A bench drill sharpener needs 4,000 of these frames a year; the face slopes at 59°, with u up it and w out of it from a datum on the centre line 23 mm above the bench. Behind it hangs a 42 mm motor, 75 mm long, its flange at u 119, axis at y −2, w −31, on two M4 screws 32 mm apart, sealed from grit; in front, a 6 mm pin starts at u 75.5, w 5.7, dips 8° into the slope, and runs in 8 mm bushes, 6 mm long, 0 and 38 mm along it, at 350 N each, carrying an arm (hub 25 to 37.2 mm along) that swings 32°. The 76 mm wide housing grips the frame by M4 floor screws 17.5 mm behind the datum (y ±24) and M3 screws in its back wall, 117 mm behind and 64 mm above (y ±32.2). Its floor lies 19 mm below the datum, and its back wall is 3 mm thick. The frame also takes an M3 screw for the bar of an adjustable stop, which sets the start of the swing (u 96.8, y −32.8, w 13.7, square to the pin but for a lean of 16° about it toward −y), two for a plate over the pivot's grease (u 85.5, y ±10.5), one for the earth lead (u 50, y 28, from behind) and an M2 screw for a drill gauge of 45 × 10.5 mm (u 31.5).

One piece has to hold motor and pivot in line, since their angle becomes the drill's point. At 4,000 a year that is an aluminium A380 die casting, drilled, tapped and painted.

The sloping wall is 2.5 mm thick. At its top a shelf, 4.5 mm thick at the wall and 3.4 mm at the motor's screws, carries the motor and also shuts it off from the grit. A boss 11.5 mm high holds the lower bush, and a lug beyond the arm's hub holds the upper one. Both seats are reamed to 8 mm in one pass, so that they line up under 350 N. The bore is blind toward the wheel, which keeps grit out.

A wall of the trough for the arm ends the swing at one side. At the other the stop screw does, held on a post, and an anvil 0.2° behind it takes knocks. Ribs 6.5 mm wide at the root, and 5.4 mm at the M3 housing screws, give these their depth of thread. Pockets core the boss beside the pin, and a small boss behind the wall takes the earth screw, with its face left unpainted.

The model, in FreeCAD:

```python
"""Frame. The origin lies on the bench, 23 mm below the datum; x runs to the back and z up."""

import FreeCAD as App
import Part
from FreeCAD import Vector
from math import radians, tan

X, Y, Z = Vector(1, 0, 0), Vector(0, 1, 0), Vector(0, 0, 1)
XY = App.Placement()
YZ = App.Placement(Vector(), App.Rotation(Vector(1, 1, 1), 120))  # its x runs along y, its normal along x


def turned(place, axis, angle):
    return App.Placement(Vector(*place), App.Rotation(axis, angle))


PITCH = {2: 0.4, 3: 0.5, 4: 0.7, 5: 0.8, 6: 1}
CLEAR = {3: 3.4, 4: 4.5, 5: 5.5, 6: 6.6}  # holes for screws
EASE = 0.8  # inside corners of castings and mouldings
LENGTH = 117
WIDTH = 76
HEIGHT = 152
WALL = 3
FLOOR = 4
DRAFT = 0.5
KNEE = 15
LEAN = tan(radians(DRAFT))
FLOOR_SCREWS = [(17.5, -24), (17.5, 24)]
BACK = turned((LENGTH, 0, 0), Y, DRAFT) * YZ
BACK_SCREWS = [(-32.2, 87), (32.2, 87)]
HALF_POINT, SLOPE_FOOT = 59, 23
SLOPE = turned((0, 0, SLOPE_FOOT), Y, -HALF_POINT)
OUTWARD = SLOPE.Rotation.multVec(Z)
DOWN_SLOPE = SLOPE.Rotation.multVec(X * -1)
PLATE, APRON, SHOULDER_U, TOP_U, SHELF_U, INNER = 2.5, 11, 114, 123.5, 119, 36
BOSS_U, CHEEK_U, BOSS_HALF, BOSS_TOP, EJECTOR_MARKS = (69.5, 98.5), 108, 16.5, 11.5, [(69.5, 32), (81, -32)]
RIB_Y, SHELF_W, SHELF_TAPER, BOSS_CORES = (29, 35.5), -70, 2, [(72, 82), (89, 96)]
SEAL_T, SEAL_WIDTH, SEAL_X, SEAL_Y, SEAL_Z = 2, 4, 113.4, 34.2, 86  # foam tape, squeezed by a third
EARTH = (50, 28, -9)
PLATE_SCREWS = [(85.5, -10.5), (85.5, 10.5)]
GAUGE_U = 31.5
GAUGE_SEAT = 1
PIN_U = 75.5
PIN_W = 5.7
PIN_DIP = 8
BED = SLOPE * turned((PIN_U, 0, PIN_W), Y, PIN_DIP)
PIN_DIR = BED.Rotation.multVec(X)
ACROSS = BED * YZ
PIN_LENGTH = 44
BUSH_SEAT = 8
BUSH_PROUD = 0.3
HUB_P, HUB_R, HUB_ROOM, LUG_P, POCKET_U = (25, 37.2), 5.8, 6.6, (39.5, 49.3), 80
FELT_P = 20
SWING, HARD_STOP = [0, 32], -0.2  # a knock goes on to the anvil of the frame, while the stop is still springing
ANVIL_U, ANVIL_Y = (118, TOP_U), (18, 32)
POST_U, POST_Y, STOP_P, STOP_Q = (93, 100.5), (-36.5, -27), 20, 19.5
STOP = BED * turned((STOP_P, 0, 0), X, SWING[1] / 2) * turned((0, 0, STOP_Q), X, 0)
POST_SCREW_Y = -28.5
OFFSET = -0.5  # the drill lies beside the pivot, which slants the chisel edge
ARM = turned((27, OFFSET, 144), X, 0)
FEED_Z = -7
HALF = 7
LEG_Y = 9
SKIRT_Y = -5.5
SPINDLE_Y, SPINDLE_W = -2, -31  # the wheel's axis lies beside the drill, which gives the relief
MOTOR_PCD = 32


def on_slope(u, y, w):
    return SLOPE.multVec(Vector(u, y, w))


def side(u, w):
    """A place on the slope, in side view."""
    place = on_slope(u, 0, w)
    return place.x, place.z


def swung(body, angle):
    """Turns a body about the pivot."""
    return body.rotated(BED.Base, PIN_DIR, angle)


def hole(at, along, d, depth, **more):
    return dict(at=at, along=along, d=d, depth=depth, **more)


def tapped(at, along, size, length):
    return hole(at, along, round(size - PITCH[size], 2), length + 2 * PITCH[size], tap=size, tap_depth=length)


SEAM = [(KNEE, FLOOR), side(25.7, -PLATE)]
MOTOR_SCREWS = [(TOP_U - 1.1, SPINDLE_Y + way * MOTOR_PCD / 2, SPINDLE_W) for way in (-1, 1)]
FRAME_HOLES = [
    hole(on_slope(TOP_U, SPINDLE_Y, SPINDLE_W), DOWN_SLOPE, 16, 11),
    *[hole(on_slope(*p), DOWN_SLOPE, CLEAR[4], 6, countersink=9) for p in MOTOR_SCREWS],
    *[tapped(Vector(x, y, FLOOR), Z, 4, 10) for x, y in FLOOR_SCREWS],
    *[tapped(BACK.multVec(Vector(y, z, -WALL)), BACK.Rotation.multVec(Z * -1), 3, 8) for y, z in BACK_SCREWS],
    *[tapped(on_slope(u, y, BOSS_TOP), OUTWARD * -1, 3, 7) for u, y in PLATE_SCREWS],
    tapped(on_slope(GAUGE_U, 0, GAUGE_SEAT), OUTWARD * -1, 2, 5),
    tapped(on_slope(*EARTH), OUTWARD, 3, 5.6),
    tapped(STOP.multVec(Vector(0, POST_SCREW_Y, 0)), STOP.Rotation.multVec(Z * -1), 3, 6.5),
    hole(BED.Base + PIN_DIR * BUSH_PROUD, PIN_DIR, BUSH_SEAT - 0.2, PIN_LENGTH + 0.5, ream=BUSH_SEAT),  # blind toward the wheel
]


def placed(body, plane):
    body.Placement = plane
    return body


def outline(points, z, inset=0, r=0):
    """A counterclockwise polygon at a height, moved inward by the inset; r rounds its corners before the move."""
    points = [Vector(x, y, z) for x, y in points]
    corners = []
    for i, p in enumerate(points):
        after = points[(i + 1) % len(points)]
        n1, n2 = [Z.cross(d).normalize() for d in (p - points[i - 1], after - p)]
        mitre = (n1 + n2) * (1 / (1 + n1.dot(n2)))
        if r:
            bend = r if n1.cross(n2).z > 0 else -r
            centre = p + mitre * bend
            corners.append([centre - n * (bend - inset) for n in (n1, (n1 + n2).normalize(), n2)])
        else:
            corners.append([p + mitre * inset])
    edges = []
    for i, corner in enumerate(corners):
        edges.append(Part.LineSegment(corners[i - 1][-1], corner[0]).toShape())
        if r:
            edges.append(Part.Arc(*corner).toShape())
    return Part.Wire(edges)


def prism(plane, points, zs, angle=0, r=0):
    """A polygon at the first of zs, extruded to the second; it narrows by the draft angle."""
    height = zs[1] - zs[0]
    start = outline(points, zs[0], 0, r)
    if angle:
        end = outline(points, zs[1], abs(height) * tan(radians(angle)), r)
        body = Part.makeLoft([start, end], True, True)
    else:
        body = Part.Face(start).extrude(Vector(0, 0, height))
    return placed(body, plane)


def pad(plane, xs, ys, zs, angle=0, r=0):
    """A rectangular prism; with a negative angle it widens, and is drawn from its wide end."""
    (x0, x1), (y0, y1) = sorted(xs), sorted(ys)
    if angle < 0:
        grow = abs(zs[1] - zs[0]) * tan(radians(-angle))
        x0, x1, y0, y1 = x0 - grow, x1 + grow, y0 - grow, y1 + grow
        zs, angle, r = (zs[1], zs[0]), -angle, r + grow if r else 0
    return prism(plane, [(x0, y0), (x1, y0), (x1, y1), (x0, y1)], zs, angle, r)


def slab(points):
    """A side view, extruded over more than the whole width."""
    view = Part.makePolygon([Vector(x, -WIDTH, z) for x, z in [*points, points[0]]])
    return Part.Face(view).extrude(Vector(0, 2 * WIDTH, 0))


def above(plane, offset=0):
    """All the room on the upper side of a plane."""
    return placed(Part.makeBox(400, 400, 300, Vector(-200, -200, offset)), plane)


def coring(us, ys, zs, angle):
    """Its narrow end is eased."""
    core = pad(XY, us, ys, zs, angle, 1.5)
    end = max(core.Faces, key=lambda f: f.CenterOfMass.z)
    return placed(core.makeFillet(EASE, end.Edges), SLOPE)


def foot(body, us, ys, w=0):
    """Picks the edges at a height over the slope, within a rectangle."""

    def picked(edge):
        place = SLOPE.inverse().multVec(edge.CenterOfMass)
        return abs(place.z - w) < 0.01 and us[0] - 0.1 < place.x < us[1] + 0.1 and ys[0] - 0.1 < place.y < ys[1] + 0.1

    return [edge for edge in body.Edges if picked(edge)]


def union(body, other):
    return body.fuse(other).removeSplitter()


def drill(body, holes):
    for h in holes:
        at, along, r, depth = h["at"], h["along"], h["d"] / 2, h["depth"]
        start = at - along * 0.5
        body = body.cut(Part.makeCylinder(r, depth + 0.5, start, along))
        body = body.cut(Part.makeCone(r, 0, 0.6 * r, at + along * depth, along))
        if size := h.get("tap") or h.get("ream"):
            body = body.cut(Part.makeCylinder(size / 2, h.get("tap_depth", depth) + 0.5, start, along))
        if size := h.get("countersink"):
            body = body.cut(Part.makeCone(size / 2 + 0.5, 0, size / 2 + 0.5, start, along))
    return body.removeSplitter()


def make_dust_seal(above=0):
    """Runs round the shelf, and shuts the wheel's well off from the motor's room."""
    band = [(TOP_U + du + w * tan(radians(SHELF_TAPER)), w) for du, w in ((above, -PLATE), (above, SHELF_W), (-SEAL_WIDTH, SHELF_W), (-SEAL_WIDTH, -PLATE))]
    outer, inner = [
        pad(XY, (-t, SEAL_X + t), (-SEAL_Y - t, SEAL_Y + t), (SEAL_Z, HEIGHT), -1, EASE + t) for t in (SEAL_T, 0)
    ]
    return outer.cut(inner).common(slab([side(u, w) for u, w in band]))


def up_slope(u):
    """A wall across the slope that faces up it, with draft."""
    return SLOPE * turned((u, 0, 0), Y, 87)


def keel():
    """Ties the pivot boss to the shelf, and floors the pocket and the trough."""
    block = pad(SLOPE, (BOSS_U[0], SHELF_U + 1), (-9.5, LEG_Y + 3.5), (-1, -12), 3)
    return block.common(above(BED, -HUB_ROOM - PLATE))


def grease_pocket():
    """Holds the springs, clip and felt ring of the pivot, under the plate."""
    low, high = -HUB_ROOM - 0.2, 15
    low_y, high_y = [HUB_ROOM + (q + HUB_ROOM) * tan(radians(3)) for q in (low, high)]
    room = prism(ACROSS, [(-low_y, low), (low_y, low), (high_y, high), (-high_y, high)], (0, FELT_P))
    room = room.common(above(up_slope(POCKET_U)))
    return room.makeFillet(EASE, room.Edges)


def trough():
    """Room for the leg of the arm, which lies on its near wall at the end of the swing."""
    near_wall = ARM * turned((0, -HALF, FEED_Z), X, -89)
    room = union(
        pad(BED, (0, LUG_P[0]), (-20, LEG_Y + 0.5), (-HUB_ROOM, 15), -2, 1.5),
        pad(BED, (0, LUG_P[1]), (-20, -HUB_R), (-3, 15), -2),
    )
    room = room.common(swung(above(near_wall), SWING[1]))
    room = room.common(above(up_slope(BOSS_U[1]))).removeSplitter()
    bottom = min(room.Faces, key=lambda f: f.CenterOfMass.dot(OUTWARD))
    return room.makeFillet(EASE, bottom.Edges)


def stop_post():
    return pad(SLOPE, POST_U, POST_Y, (-1, 20), 1.5, 3.5).cut(above(STOP))


def anvil():
    """The arm comes down on it, beside its leg, 0.2 degrees past the start of the swing; the stop screw is set with a 0.1 feeler between them."""
    roof = BED * turned((0, OFFSET + SKIRT_Y, HUB_ROOM), X, 2)
    return pad(SLOPE, ANVIL_U, ANVIL_Y, (0, 10), 3, 1.5).cut(swung(above(roof), HARD_STOP))


def frame_casting():
    edge = [(u, WIDTH / 2 + LEAN * side(u, 0)[1]) for u in (-20, SHOULDER_U - 0.2)]
    back = [(LENGTH - WALL + LEAN * z, z) for z in (80, 95.6)]
    body = prism(SLOPE, [*[(u, -y) for u, y in edge], *edge[::-1]], (0, -30), 1).common(above(YZ))
    front = min(body.Edges, key=lambda e: e.CenterOfMass.distanceToPoint(Vector(0, 0, SLOPE_FOOT)))
    body = body.makeFillet(4, [front])
    # the rounding runs on along both sides of the slope
    body = body.makeFillet(2, [e for e in body.Edges if abs(e.CenterOfMass.y) > 30 and abs(e.CenterOfMass.z - SLOPE_FOOT) < 2])
    body = body.cut(slab([(KNEE, -40), *SEAM, side(TOP_U, -PLATE), (LENGTH, HEIGHT), (LENGTH, -40)]))
    body = union(body, pad(SLOPE, (SHOULDER_U - 2, TOP_U), (-INNER, INNER), (0, -PLATE)))
    for way in (-1, 1):  # ribs for the housing's screws
        body = union(body, pad(SLOPE, (90, TOP_U + 2), [way * y for y in RIB_Y], (-PLATE, SHELF_W), 0.5))
    for _, y in FLOOR_SCREWS:
        body = union(body, pad(SLOPE, (-12, 7), (y - 4.5, y + 4.5), (-PLATE, -29.5), 2))
    body = union(body, pad(SLOPE, (SHELF_U, TOP_U), (-RIB_Y[0] - 1, RIB_Y[0] + 1), (0, SHELF_W)))  # motor shelf and dust wall
    # lug for the upper bush
    body = union(body, placed(Part.makeCylinder(HUB_R, LUG_P[1] - HUB_P[1], Vector(0, 0, HUB_P[1])), ACROSS))
    body = body.common(slab([(-5, FLOOR), (40, FLOOR), side(92, -PLATE), *back, side(TOP_U, 0), (-5, HEIGHT)]))
    body = body.cut(pad(YZ, (-34, 34), (-5, 60), (APRON, -6), -2)).removeSplitter()
    # pivot boss, with a cheek that ends the swing, and a notch for the head of the pin
    boss = [(BOSS_U[0], -BOSS_HALF), (CHEEK_U, -BOSS_HALF), (CHEEK_U, 0), (BOSS_U[1] + 1, 0), (BOSS_U[1] + 1, BOSS_HALF), (BOSS_U[0], BOSS_HALF)]
    body = union(body, prism(SLOPE, boss, (0, BOSS_TOP), 2, 1))
    body = body.makeFillet(EASE, foot(body, (BOSS_U[0], CHEEK_U), (-BOSS_HALF, BOSS_HALF)))
    body = body.cut(prism(ACROSS, [(-4.2, -4.5), (4.2, -4.5), (5.5, 15), (-5.5, 15)], (-10, BUSH_PROUD), r=4))
    body = union(body, stop_post())
    body = body.makeFillet(EASE, foot(body, POST_U, POST_Y))
    body = union(union(body, anvil()), keel())
    body = body.cut(grease_pocket()).cut(trough()).cut(make_dust_seal(1))
    for way in (-1, 1):  # coring
        for us in BOSS_CORES:
            body = body.cut(coring(us, (way * 9.3, way * (BOSS_HALF - 2)), (-8, 7), 3))
    # its face is kept free of paint
    body = union(body, Part.makeCone(3.5, 3.9, -EARTH[2] - 1, on_slope(*EARTH), OUTWARD))
    body = body.makeFillet(EASE, foot(body, (EARTH[0] - 5, EARTH[0] + 5), (EARTH[1] - 5, EARTH[1] + 5), -PLATE))
    # nest of the gauge, and ejector marks
    body = union(body, pad(SLOPE, (GAUGE_U - 7.3, GAUGE_U + 7.3), (-26, 26), (0, 2), 5, 1))
    body = body.makeFillet(EASE, foot(body, (GAUGE_U - 7.3, GAUGE_U + 7.3), (-26, 26)))
    body = body.cut(pad(SLOPE, (GAUGE_U - 5.7, GAUGE_U + 5.7), (-23, 23), (2, GAUGE_SEAT), 5, 3.5))
    body = body.cut(pad(SLOPE, (GAUGE_U - 9, GAUGE_U + 9), (-17, 17), (2, GAUGE_SEAT), 5))
    for u, y in EJECTOR_MARKS:
        body = body.cut(placed(Part.makeCylinder(3, 0.3, Vector(u, y, -0.3)), SLOPE))
    return body


result = drill(frame_casting(), FRAME_HOLES)
Part.show(result)
```
